A garlic press crushes the clove under a plate on a swinging lever. Design that plate. Pivot at x = 0, z = 10; sizes are with the press shut.

- Underside at z = 1.2, just above the perforated floor, whose top is at z = 0.7. From x = 48 the floor bends up into a ramp at 50°, which reaches x = 49.8 at z = 2.2; in the middle a tongue up to 6.4 mm wide runs on at that slope, past the rear wall's face.
- The chamber is 21.4 mm wide inside. Its rear wall stands at x = 51. Its front wall leans back, from x = 16.8 at z = 2.2 to x = 18.6 at z = 10.
- The plate must swing in and out without touching, yet leave little room for pulp to pass.
- The lever's foot, 2 mm thick, lies on the mid-plane. It rests on the plate at z = 2.7 from x = 19 to 43; behind that it reaches down to z = 1.2, slants up over the ramp at 50° from x = 48.3 and carries on past the rear wall's face. Laser welds join it to the plate along both sides and round its lower part.
- 652 N spread over the underside.
- Garlic juice and dishwasher; 200,000 a year.

The foot's step sets the thickness at 1.5 mm. Each half of the plate overhangs the 2 mm foot by 9.1 mm and carries 294 N. If the 25.2 mm ahead of the slot takes it all, the stress is 294 × 4.55 / (25.2 × 1.5² / 6) = 142 MPa. Quarter-hard 304 stainless, stamped in a progressive die, yields at 515 MPa, but the weld can anneal it beside the foot, where the stress peaks. There I count on 205 MPa, 1.4 times the stress, which is enough.

A width of 20.2 mm leaves 0.6 mm a side. The front edge at x = 17.7 clears the leaning wall by 0.5 mm on its arc.

The rear edge is harder. A square edge at x = 50.2 would strike the floor's ramp, and would swing out to 50.97 mm from the pivot, almost touching the wall at 51. I turn the edge up with a 3 mm outside radius, which leaves 0.45 mm to the wall and, with the press shut, 0.29 mm to the ramp. The upturned skirt also stiffens the plate on both sides of the slot.

The slot, 2.15 mm wide, is open to the rear and takes the lower part of the foot with 0.15 mm play.

The model, in CadQuery:

```python
"""Presser. The face lies on z = 0, and x runs from the pivot."""

import cadquery as cq

FRAME_T = 2
BOX_W = 30
SLOT_PLAY = 0.15  # of the lever's foot in the presser's slot
LEVER_T = 2
TENON_X = 43  # from here the foot fills the presser's slot, flush with its face
BASKET_T = 1.2
BASKET_PLAY = 1.1  # a side, between the frame and the basket, which forms the chamber's floor, sides and front
BASKET_W = BOX_W - 2 * FRAME_T - 2 * BASKET_PLAY
FLOOR_Z = -0.5  # underside of the perforated floor, from the brief's datum
PRESSER_T = 1.5
PRESSER_FRONT = 17.7  # its arc clears the basket's front wall by 0.5
SKIRT_X = 50.2  # the upturned rear edge; its arc clears the frame's rear wall by 0.45
SKIRT_Z = 8.5
SKIRT_R = PRESSER_T  # inside
PRESSER_PLAY = 0.6  # to each of the basket's sides
SHUT_GAP = 0.5  # over the floor when the press is shut
PRESSER_W = BASKET_W - 2 * BASKET_T - 2 * PRESSER_PLAY
PRESSER_R = 1  # corners
PRESSER_Z = FLOOR_Z + BASKET_T + SHUT_GAP


t, high = PRESSER_T, SKIRT_Z - PRESSER_Z
bend = SKIRT_R + t
presser = (
    cq.Workplane("XZ")
    .moveTo(PRESSER_FRONT, 0)
    .lineTo(SKIRT_X - bend, 0)
    .tangentArcPoint((SKIRT_X, bend), relative=False)
    .lineTo(SKIRT_X, high)
    .lineTo(SKIRT_X - t, high)
    .lineTo(SKIRT_X - t, bend)
    .tangentArcPoint((SKIRT_X - bend, t), relative=False)
    .lineTo(PRESSER_FRONT, t)
    .close()
    .extrude(PRESSER_W / 2, both=True)
    .edges("(|Z and <X) or (|X and >Z)")
    .fillet(PRESSER_R)
)
slot = (
    cq.Workplane("XY")
    .box(SKIRT_X, LEVER_T + SLOT_PLAY, high, centered=(False, True, False))
    .translate((TENON_X - SLOT_PLAY / 2, 0, 0))
)

result = presser.cut(slot)
```
